- Joins a gearhead's shaft to the crank that moves a robot's forearm, and carries one side of the upper arm on a bearing.
- Datum: z = 0 on the crank's face, positive toward the gearhead.
- Shaft: 8 mm, from the gearhead's face at z 25 to z -1. Its 2 x 2 mm key runs from z 0 to 16 and stands 0.8 mm proud.
- Crank: 4 mm thick, below z = 0, with a 12 mm hole and four M3 screws on a 20 mm circle, entered from its far side.
- Bearing: 12 x 18 x 4 mm, from z 12 to 16; inner ring 14 mm outside. The arm plate round it turns separately.
- Torque: up to 4 N m, reversing; no play is allowed on the shaft.
- Needed: 300 a year, for dry rooms.

Crank, shaft and bearing must share one axis, so spigot, journal and bore are turned in one chucking. Stainless 303 machines well and needs no coating on the fits.

The body is 26 mm across and 11 mm high, which gives the crank's M3 screws full threads. At 4 N m each takes 100 N. An 11.98 mm spigot, 3.8 mm long, centres the crank and stays below its far face.

Above the body a 14 mm shoulder, 1 mm high, touches only the bearing's inner ring and keeps the body off the arm plate. The journal is 11.98 mm, so the bearing slips on.

The keyway is broached right through. The key's round ends bear nothing, and the set screw's hole over the key cuts 3.5 mm out of the groove's flank, which leaves 10.5 mm. At 4 N m that flank carries about 120 MPa; soft 303 yields from about 190 MPa. The groove's corners leave 0.9 mm of wall under journal and spigot, the thinnest places on the part.

A key alone would rattle when the torque reverses. Two M4 set screws at z 5.5, one on the key and one square to it, take up the play.

The part in FreeCAD (millimetres):

```python
"""Crank hub."""

import math
import FreeCAD as App
import Part
from FreeCAD import Vector


def polar(radius, angle, centre=(0, 0)):
    return (centre[0] + radius * math.cos(math.radians(angle)), centre[1] + radius * math.sin(math.radians(angle)))


def circle_of(diameter, start=45):
    """Four holes on a pitch circle."""
    return [polar(diameter / 2, start + 90 * k) for k in range(4)]


PLATE = 4
SHIM = 1
UPPER_IN = 23
FORE_IN = 17
DRIVE_ROD_IN = FORE_IN - SHIM - PLATE
CRANK_IN = DRIVE_ROD_IN - SHIM - PLATE
LEAD_IN = 0.3
SLIP = 0.02                     # a spigot or journal is this much smaller than its bore
HUB_BEARING = (12, 18, 4, 14, 19.5)         # F6701ZZ
SHAFT = 8
SHAFT_LENGTH = 26
KEY = 2
KEY_SEAT, KEYWAY = SHAFT / 2 - 1.2, SHAFT / 2 + 1       # the floors of shaft's and hub's grooves, from the axis
SET_SCREWS = ((KEY_SEAT + KEY, 0), ((SHAFT - SLIP) / 2, -90))   # radius and angle of their tips: on the key and square to it, they leave the key no play
HUB_D, HUB_SPIGOT, HUB_SPIGOT_H, HUB_PCD = 26, 12, 3.8, 20
CRANK_HUB_H = UPPER_IN - SHIM - CRANK_IN - PLATE
HUB_SCREWS = circle_of(HUB_PCD)
HUB_SET_Z = 5.5


def turned(points):
    """The half section of a round piece, from (radius, z) points."""
    corners = [Vector(radius, 0, z) for radius, z in points]
    return Part.Face(Part.makePolygon(corners + corners[:1]))


def shaft_lock(outside, z):
    """What a hub loses for the gearhead's key, on +x, and for both set screws."""
    keyway = Part.makeBox(KEYWAY, KEY, 2 * SHAFT_LENGTH, Vector(0, -KEY / 2, -SHAFT_LENGTH))
    screws = [Part.makeCylinder(4 / 2, outside / 2 + 1, Vector(0, 0, z), Vector(*polar(1, angle), 0))
              for _, angle in SET_SCREWS]
    return keyway.multiFuse(screws)


height = CRANK_HUB_H

r, bore, spigot, c = HUB_D / 2, SHAFT / 2, (HUB_SPIGOT - SLIP) / 2, LEAD_IN
section = [(bore + c, -HUB_SPIGOT_H), (spigot - c, -HUB_SPIGOT_H), (spigot, c - HUB_SPIGOT_H), (spigot, 0), (r - c, 0), (r, c), (r, height - c), (r - c, height)]
seat, shoulder, top = (HUB_BEARING[0] - SLIP) / 2, HUB_BEARING[3] / 2, height + SHIM + HUB_BEARING[2]
section += [(shoulder, height), (shoulder, height + SHIM), (seat, height + SHIM), (seat, top - c), (seat - c, top)]
section += [(bore + c, top), (bore, top - c), (bore, c - HUB_SPIGOT_H)]

body = turned(section).revolve(Vector(0, 0, 0), Vector(0, 0, 1), 360)
for x, y in HUB_SCREWS:
    body = body.cut(Part.makeCylinder(3 / 2, height + 2, Vector(x, y, -1)))
body = body.cut(shaft_lock(HUB_D, HUB_SET_Z))

result = body.removeSplitter()
Part.show(result)
```
